A welding robot's waist is turned by a motor beside the axis. This gear passes the motor's torque to a hollow 32.5:1 reducer, while cables rise through its middle. Heights count upward from the reducer's input face.

- Reducer input: spigot 73 mm across, 4 mm high; six M5 screws come up from below on an 82 mm circle, reaching 8 mm past the face.
- Motor pinion: module 2, 28 teeth, 117 mm from the axis, teeth from -2 to 18 mm.
- Ball bearing 75 × 95 × 10, inner ring from 20 to 30 mm.
- Fixed cable pipe through the middle, 65 mm across.
- Gear room: 190 mm across, roof at 18 mm.
- Waist peak torque 1,200 N m; gear speed about 1,250 rpm, in grease.
- Teeth can't be ground after hardening.
- 300 a year.

The pinion and the centre distance settle the teeth: 117 - 28 = 89 mm pitch radius, so 89 teeth of module 2. The peak torque here is 1,200 / 32.5 = 37 N m, or 415 N at the teeth, which a 16 mm face carries easily. The pinion overlaps it by 2 mm on each side.

The blank is turned from 16MnCr5, hobbed and case-hardened. Since the teeth stay unground, each is cut 0.08 mm thin to leave room for distortion. The reducer divides that play by 32.5 before it reaches the waist.

Gear and bearing journal are one piece, so pilot and bearing seat can be ground true to each other. An 80 mm shoulder carries the inner ring. The 68 mm bore clears the pipe by 1.5 mm all round. Six blind M5 threads take the screws from below. Eight 25 mm holes lighten the web and leave 8 mm of rim under the tooth roots.

The part in FreeCAD (millimetres):

```python
"""Centre gear. The reducer's input face, from which the brief counts heights, is at z = 306 here; z points up."""

import math
import FreeCAD as App
import Part
from FreeCAD import Vector

K5 = 0.01  # interference of a bearing ring
J1_LASH = 0.08  # comes off each tooth
UP = Vector(0, 0, 1)

MODULE, TEETH = 2, 89
START, TEETH_END, SHOULDER, END = 306, 322, 326, 335
BORE_STEP = 311
CHAMFER = 0.5

PITCH = 0.8  # M5
TAP_DRILL = 4.2
BOLT_D, BOLT_LENGTH, BOLT_HEAD = 5, 40, 274


def polar(radius, angle, z=START):
    return Vector(radius * math.cos(math.radians(angle)), radius * math.sin(math.radians(angle)), z)


def ring(d, count):
    return [polar(d / 2, 360 * k / count) for k in range(count)]


def tooth_angle(module, teeth, radius, backlash):
    """Half the angle that a 20 degree involute tooth takes up at a radius, in radians."""
    pressure, pitch_r = math.radians(20), module * teeth / 2
    roll = math.acos(min(pitch_r * math.cos(pressure) / radius, 1))
    thick = module * math.pi / 2 - backlash
    return thick / 2 / pitch_r + math.tan(pressure) - pressure - math.tan(roll) + roll


def toothed_prism():
    """Involute teeth about z from START to TEETH_END, with a tooth on +x."""
    top, step = MODULE * (TEETH + 2) / 2, 360 / TEETH
    root = top - 2.25 * MODULE
    foot = max(root + 0.3 * MODULE, MODULE * TEETH / 2 * math.cos(math.radians(20)))
    flank = [(r, math.degrees(tooth_angle(MODULE, TEETH, r, J1_LASH))) for r in (foot, (foot + top) / 2, top)]
    root_angle = step / 2 - (0.54 + 1.4 / TEETH) * (step / 2 - flank[0][1])
    flank = [(root, root_angle)] + flank
    edges = []
    for k in range(TEETH):
        up = [polar(r, k * step - angle) for r, angle in flank]
        down = [polar(r, k * step + angle) for r, angle in flank]
        following = polar(root, (k + 1) * step - root_angle)
        edges += [
            Part.LineSegment(up[0], up[1]).toShape(),
            Part.Arc(up[1], up[2], up[3]).toShape(),
            Part.LineSegment(up[3], down[3]).toShape(),
            Part.Arc(down[3], down[2], down[1]).toShape(),
            Part.LineSegment(down[1], down[0]).toShape(),
            Part.LineSegment(down[0], following).toShape(),
        ]
    return Part.Face(Part.Wire(edges)).extrude(Vector(0, 0, TEETH_END - START))


# Turned blank, as (radius, z) points. Its rim stands 1 mm proud of the tooth tips,
# with the tip chamfers carried on outwards; cutting the teeth brings it to size.
tip_r = MODULE * (TEETH + 2) / 2
rim_r = tip_r + 1
rise = rim_r - (tip_r - CHAMFER)
hub_r = 80 / 2
seat_r = (75 + K5) / 2
recess_r = 73 / 2
bore_r = 68 / 2

section = [
    (tip_r - CHAMFER, START),
    (rim_r, START + rise),
    (rim_r, TEETH_END - rise),
    (tip_r - CHAMFER, TEETH_END),
    (hub_r, TEETH_END),
    (hub_r, SHOULDER - CHAMFER),
    (hub_r - CHAMFER, SHOULDER),
    (seat_r, SHOULDER),
    (seat_r, END - CHAMFER),
    (seat_r - CHAMFER, END),
    (bore_r + CHAMFER, END),
    (bore_r, END - CHAMFER),
    (bore_r, BORE_STEP + CHAMFER),
    (bore_r + CHAMFER, BORE_STEP),
    (recess_r, BORE_STEP),
    (recess_r, START + CHAMFER),
    (recess_r + CHAMFER, START),
]
# Drawn on the -x side, where a tooth gap takes away the seam of the rim
points = [Vector(-r, 0, z) for r, z in section]
blank = Part.Face(Part.makePolygon(points + points[:1])).revolve(Vector(0, 0, 0), UP, 360)

# Tapped holes, blind, from the input face
thread_depth = BOLT_HEAD + BOLT_LENGTH + 2 * PITCH - START
holes = []
for p in ring(82, 6):
    holes.append(Part.makeCylinder(BOLT_D / 2, thread_depth, p, UP))
    holes.append(Part.makeCylinder(TAP_DRILL / 2, thread_depth + 2 * PITCH, p, UP))

# Lightening holes
for p in ring(132, 8):
    holes.append(Part.makeCylinder(25 / 2, TEETH_END - START, p, UP))

# Tooth gaps
gaps = Part.makeCylinder(rim_r + 1, TEETH_END - START, Vector(0, 0, START), UP).cut(toothed_prism())

result = blank.cut(holes).cut(gaps)
Part.show(result)
```
